This part carries four swinging buckets round a vertical axis at 4,750 rpm. Heights are from the pin axes.

- Hub: 27.97 mm across, with an 8 mm key standing 1.9 mm proud, at any angle you like.
- Two 40 mm sleeves clamp you with 10 kN, at +22 and -25 mm.
- Four places, 90 degrees apart. At each, two facing pins share a tangential axis at 122 mm radius. Pin heads bear 66.5 mm either side of the place's centreline, 22.5 mm spacers at 86.5 mm. Seats are 21.045 mm, full for 19.5 mm, with a 0.8 mm root radius.
- Each pin is pulled outwards with 31 kN, 4.5 mm inboard of its seat.
- Buckets (61 mm radius, 37 mm above the pins) and bottles (36 mm radius, 66 mm above) tip inwards through 90 degrees. Beside the pins the bucket sweeps 29 mm about them.

Wiped with ethanol. 2,000 a year.

Four arms run diagonally between the buckets, so each takes one pin from either neighbour. Their pulls add to 44 kN along the arm. It is 14 mm wide at mid height and about 475 mm² in section, which gives 92 MPa before its own mass.

The pin eye is worse. Overhang raises the pressure at its inner lip to about 450 MPa, so the yoke is 17-4PH, aged to yield near 1,070 MPa.

It is forged, which gives thick forks on thin arms without cutting them from a block. The parting plane is at mid height, with 7 degrees of draft and 1.5 mm of stock on the clamped faces. A web ties each fork's crotch.

Machining then cuts the 28 mm bore, the 133 mm gaps between forks, the 21 mm eyes and their 29 mm spot faces. A 0.8 mm chamfer clears each pin's root radius. The keyway lies under an arm, where the bore has most metal round it.

CAD program (CadQuery, mm):

```python
"""Yoke; z = 0 is the forging's parting plane, 1 mm above the pin axes."""

import cadquery as cq
from math import cos, radians, sin, sqrt, tan

PLACES = (0, 90, 180, 270)
SWUNG_R = 207.8
PIVOT_R = 122
YOKE_HALF, PIN_DROP, YOKE_DRAFT, FORGE_STOCK, FORGE_R, UNDER_R = 21, 1, 7, 1.5, 3, 1.5
ARM_W, FORK_IN, FORK_OUT, FORK_TIP, FORK_ROOT = 14, 66.5, 87.5, 141, 92
ARM_SIDE = ARM_W / sqrt(2)
YOKE_EIGHTH = [(ARM_SIDE, 0, 36), (82, 82 - ARM_SIDE, 38), (116, 63, 15), (FORK_TIP, 63, 6),
               (FORK_TIP, FORK_OUT, 7), (90, 90, 14.5)]
BOSS_DROP, BOSS_R, LUG_DROP, LUG_IN, LUG_OUT = 26, 20, 34, 98, 124
WEB_R, WEB_W, WEB_DEPTH = 137.5, 30, 14
WEB_SECTION = [(WEB_R - WEB_DEPTH, 20), (WEB_R - WEB_DEPTH, -LUG_DROP), (WEB_R - LUG_DROP * tan(radians(YOKE_DRAFT)), -LUG_DROP),
               (WEB_R, 0), (WEB_R - 0.3, 2, 2), (WEB_R - 8.5, 6, 8)]
UNDER_RELIEF = [(0, -BOSS_DROP - FORGE_STOCK), (BOSS_R, -BOSS_DROP - FORGE_STOCK, 3), (BOSS_R + 9, -YOKE_HALF, 12),
                (LUG_IN - 8, -YOKE_HALF, 6), (LUG_IN, -LUG_DROP - 1), (LUG_OUT, -LUG_DROP - 1), (LUG_OUT + 5, -YOKE_HALF, 4),
                (SWUNG_R, -YOKE_HALF), (SWUNG_R, -2 * YOKE_HALF), (0, -2 * YOKE_HALF)]
SPOT_D, SPOT_Y = 29, 86.5
PIN_D = 21
PIN_ROOT = 0.8
BAL_BORE = 28
YOKE_BORE = BAL_BORE  # the yoke slides onto the hub cold, and the two sleeves clamp it
KEY_W = 8
KEYWAY_DEPTH = 2
KEY_TURN = 45


def polar(radius, angle):
    return radius * cos(radians(angle)), radius * sin(radians(angle))


def turned(body, angle):
    return body.rotate((0, 0, 0), (0, 0, 1), angle)


def outline(corners):
    """The face inside an outline, with its corners rounded."""
    points = [c[:2] for c in corners]
    face = cq.Sketch().polygon(points + points[:1])
    for x, y, radius in (c for c in corners if len(c) == 3):
        face = face.reset().vertices(cq.selectors.NearestToPointSelector((x, y, 0))).fillet(radius)
    return face.reset()


def yoke_forging():
    quarter = YOKE_EIGHTH + [(y, x, r) for x, y, r in YOKE_EIGHTH[-2:0:-1]]
    plan = outline([(x * c - y * s, x * s + y * c, r) for c, s in (polar(1, a) for a in PLACES) for x, y, r in quarter])
    upper = (
        cq.Workplane("XY")
        .placeSketch(plan)
        .extrude(YOKE_HALF + FORGE_STOCK, taper=YOKE_DRAFT)
        .faces(">Z")
        .edges()
        .fillet(FORGE_R)
    )
    lower = (
        cq.Workplane("XY")
        .placeSketch(plan)
        .extrude(LUG_DROP, taper=YOKE_DRAFT)
        .rotate((0, 0, 0), (1, 0, 0), 180)
    )
    forging = upper.union(lower)

    # a web in the crotch of each fork
    web = cq.Workplane("XZ", origin=(0, WEB_W / 2, 0)).placeSketch(outline(WEB_SECTION)).extrude(WEB_W)
    for a in PLACES:
        forging = forging.union(turned(web, a + 45))

    # the underside keeps a centre boss, and a lug under each fork
    relief = cq.Workplane("XZ").placeSketch(outline(UNDER_RELIEF)).revolve(360, (0, 0, 0), (0, 1, 0))
    forging = forging.cut(relief)

    underside = [edge for face in forging.faces().vals() if face.normalAt().z < -0.25 for edge in face.Edges()]
    rim = [
        edge for edge in underside
        if sum(edge.isSame(other) for other in underside) == 1 and edge.positionAt(0.5).Length > BOSS_DROP + 4
    ]
    return forging.newObject(rim).fillet(UNDER_R)


above = cq.Workplane("XY", origin=(0, 0, YOKE_HALF)).circle(SWUNG_R).extrude(YOKE_HALF)
boss_face = cq.Workplane("XY", origin=(0, 0, -BOSS_DROP)).circle(BOSS_R + 6).extrude(-5)
bore = cq.Workplane("XY", origin=(0, 0, -2 * LUG_DROP)).circle(YOKE_BORE / 2).extrude(4 * LUG_DROP)
keyway = cq.Workplane("XY").box(YOKE_BORE / 2 + KEYWAY_DEPTH, KEY_W, 3 * LUG_DROP, centered=(False, True, True))
yoke = yoke_forging().cut(above).cut(boss_face).cut(bore).cut(turned(keyway, KEY_TURN))

fork_gap = cq.Workplane("XY", origin=(PIVOT_R, 0, 0)).box(2 * (PIVOT_R - FORK_ROOT), 2 * FORK_IN, 3 * LUG_DROP)
for a in PLACES:
    yoke = yoke.cut(turned(fork_gap, a))

# pin bore, with its countersink inside the fork and its spot face outside
spot = SPOT_Y - FORK_IN
pin_bore = (
    cq.Workplane("XY", origin=(PIVOT_R, FORK_IN, -PIN_DROP))
    .polyline([
        (0, -1),
        (PIN_D / 2 + PIN_ROOT + 1, -1),
        (PIN_D / 2, PIN_ROOT),
        (PIN_D / 2, spot),
        (SPOT_D / 2, spot),
        (SPOT_D / 2, spot + 10),
        (0, spot + 10),
    ])
    .close()
    .revolve(360, (0, 0, 0), (0, 1, 0))
)
for a in PLACES:
    yoke = yoke.cut(turned(pin_bore, a)).cut(turned(pin_bore.mirror("XZ", (0, 0, 0)), a))

result = yoke
```
